A tube of 3.175 mm runs through this hollow nut into a bottle cap, and fingers tighten the nut to 0.45 N m, a thrust of about 500 N. Measured up from the port's floor, the 1/4-28 UNF port has full thread from 2.76 mm to its mouth at 8.5 mm. On the floor sits a ferrule: a 5.1 mm collar up to 2.5 mm, then a nose that tapers at 12 degrees a side from 4.66 mm to 3.85 mm at 4.4 mm. The nut has to squeeze the nose's tip onto the tube and may come to rest on the collar. A valve stem about 8 mm thick stands 22 mm away, and its wider head begins 31.8 mm up. Solvent vapour is present, and 20,000 nuts are needed a year.

At its weakest, the hollow shank has about 12.5 mm² under the thread, so 500 N makes 40 MPa. That rules out polypropylene; the nut is moulded in PEEK, with two slides for the thread.

The tip holds a 20 degree cone, 4.7 mm wide. Being steeper than the nose, it meets the nose's tip first and closes it as the nut turns. The mouth just clears the nose's root, so the nut can reach the collar. Its full thread starts 0.45 mm from the tip, at 2.95 mm above the floor, still inside the port's full thread.

The shank is 11.4 mm long, which holds the head more than 5 mm clear of the port's mouth. The head is 9.3 mm wide and 10 mm high, with 40 straight ribs; 0.45 N m takes 48 N at each finger. About 13 mm stays free to the stem.

A 5.6 mm well cores the head, and a funnel below it guides the tube into the bore.

CAD program (CadQuery, mm):

```python
"""Tube nut, head up: z = 0 at its tip, which is 2.5 mm above the port's floor when it rests on the ferrule's collar."""

from math import cos, radians, sin, tan
import cadquery as cq

DRAFT, ROOT_R = tan(radians(0.75)), 0.4
UNF_D = 6.35
TIP_CHAMFER = 0.45  # starts the male threads
PASSAGE_D = 3.3  # clears 1/8 inch tube
NUT_D, NUT_HEAD_H, NUT_CHAMFER = 9.3, 10, 0.35
KNURLS, KNURL_DEPTH = 40, 0.25
NUT_WELL_D = 5.6
NUT_SHANK = 11.4
NUT_WELL_H, NUT_FUNNEL_H = 7.5, 2
CONE_D = 4.7
CONE_ANGLE = 20
CONE_H = (CONE_D - PASSAGE_D) / 2 / tan(radians(CONE_ANGLE))
NUT_H = NUT_SHANK + NUT_HEAD_H


def turned(*corners):
    """A solid turned about Z from a half section through corners (radius, z)."""
    return cq.Workplane("XZ").polyline(corners).close().revolve(360, (0, 0, 0), (0, 1, 0))


def knurl(crest):
    """The points of the knurled outline."""
    points = []
    for k in range(2 * KNURLS):
        r, angle = crest - k % 2 * KNURL_DEPTH, radians(180 * k / KNURLS)
        points.append((r * cos(angle), r * sin(angle)))
    return points


well_z = NUT_H - NUT_WELL_H
funnel_z = well_z - NUT_FUNNEL_H
top_r = NUT_D / 2 - DRAFT * NUT_HEAD_H

# Straight knurl, drafted and chamfered
nut = (
    cq.Workplane("XY", origin=(0, 0, NUT_SHANK))
    .polyline(knurl(NUT_D / 2)).close()
    .workplane(offset=NUT_HEAD_H)
    .polyline(knurl(top_r)).close()
    .loft(ruled=True)
)
for r, z, inward in ((NUT_D / 2, NUT_SHANK, 1), (top_r, NUT_H, -1)):
    nut = nut.cut(turned((r - NUT_CHAMFER, z), (r + NUT_CHAMFER, z + inward * 2 * NUT_CHAMFER), (r + NUT_CHAMFER, z)))

# 1/4-28 shank
nut = nut.union(
    turned((0, 0), (UNF_D / 2 - TIP_CHAMFER, 0), (UNF_D / 2, TIP_CHAMFER), (UNF_D / 2, NUT_SHANK), (0, NUT_SHANK))
)
nut = (
    nut.edges("%CIRCLE")
    .filter(lambda e: abs(e.radius() - UNF_D / 2) < 0.01 and abs(e.Center().z - NUT_SHANK) < 0.01)
    .fillet(ROOT_R)
)

# Cone for the ferrule, tube bore and the well in the head
nut = nut.cut(
    turned(
        (0, 0),
        (CONE_D / 2, 0),
        (PASSAGE_D / 2, CONE_H),
        (PASSAGE_D / 2 + DRAFT * (funnel_z - CONE_H), funnel_z),
        (NUT_WELL_D / 2 - DRAFT * NUT_WELL_H, well_z),
        (NUT_WELL_D / 2, NUT_H),
        (0, NUT_H),
    )
)

result = nut
```
